The main circuit breaker of a battery-driven robot must sit where a hand reaches it under the rear lid. The nearest support is a cross tube further forward. A bracket has to bridge the distance. The datum is the middle between the two fixing points on the tube, with y to the rear.

- Tube: 40 mm wide, flat on top, with two M5 rivet nuts at x = ±40 mm.
- Breaker: foot 84 × 58 mm, centred at y = 95 mm and level with the bracket's top. Its two M5 screws go in from above at (−35, 73) and (35, 117); there is no access for nuts underneath.
- Load: the breaker's 0.2 kg, and 100 N of hand force on its lever at y = 112 mm.
- Dry bay, with vibration from the tracks.
- 120 a year.

Tube top and breaker foot lie in parallel planes with nothing between them, so a flat plate does it, without a bend. It is laser-cut from S235 and powder-coated.

The thickness is 4 mm. That gives the breaker's M5 screws five turns of thread in the plate itself, which replaces the nuts that nobody could hold. It is also stiff enough: 100 N acts 92 mm behind the tube's edge, and the 100 mm wide plate sees 9.2 N m / 267 mm³ = 34 MPa and gives by about 0.2 mm.

The plate is 100 × 148 mm. It starts 18 mm ahead of the tube screws, so it rests on almost the full width of the tube, and ends 6 mm behind the breaker's foot. Two 5.5 mm holes take the screws into the tube. The corners are rounded to 8 mm, since hands and cables pass them.

The part in build123d (millimetres):

```python
"""Breaker shelf. x and y are the robot's: the middle between the two tube screws lies at x = 70, y = 200. The plate's top is z = 0, and the tube's top z = -4."""

from build123d import *

TUBES = [(-290, 194), (380, 194), (200, 450)]
UNITS = {"Traction driver": ([(-144, 100), (144, 100)], (58, 30)), "Contactor": ([(25, 5)], (34, 0)), "Fuse box": ([(35, 120)], (18, -28)),
         "Minus bar": ([(-52, 115)], (13, 30)), "Converter": ([(150, -55)], (50, 0)), "Precharger": ([(160, 16)], (35, 16))}
SHELF, SHELF_T, SHELF_SCREWS = (20, 182, 120, 330), 4, [(x, TUBES[2][0]) for x in (30, 110)]
BREAKER_AT = (70, 295)
FEET = {**UNITS, "Main breaker": ([BREAKER_AT], (35, 22))}
CUT = Mode.SUBTRACT


def holes(d, *places):
    """Round holes in the current sketch."""
    with Locations(*places):
        Circle(d / 2, mode=CUT)


def unit_screws(name):
    middles, (dx, dy) = FEET[name]
    return [(x + way * dx, y + way * dy) for x, y in middles for way in (-1, 1)]


x0, y0, x1, y1 = SHELF
with BuildPart() as shelf:
    with BuildSketch():
        with Locations(((x0 + x1) / 2, (y0 + y1) / 2)):
            RectangleRounded(x1 - x0, y1 - y0, 8)
        holes(5.5, *SHELF_SCREWS)
        holes(5, *unit_screws("Main breaker"))
    extrude(amount=-SHELF_T)

result = shelf.part
```
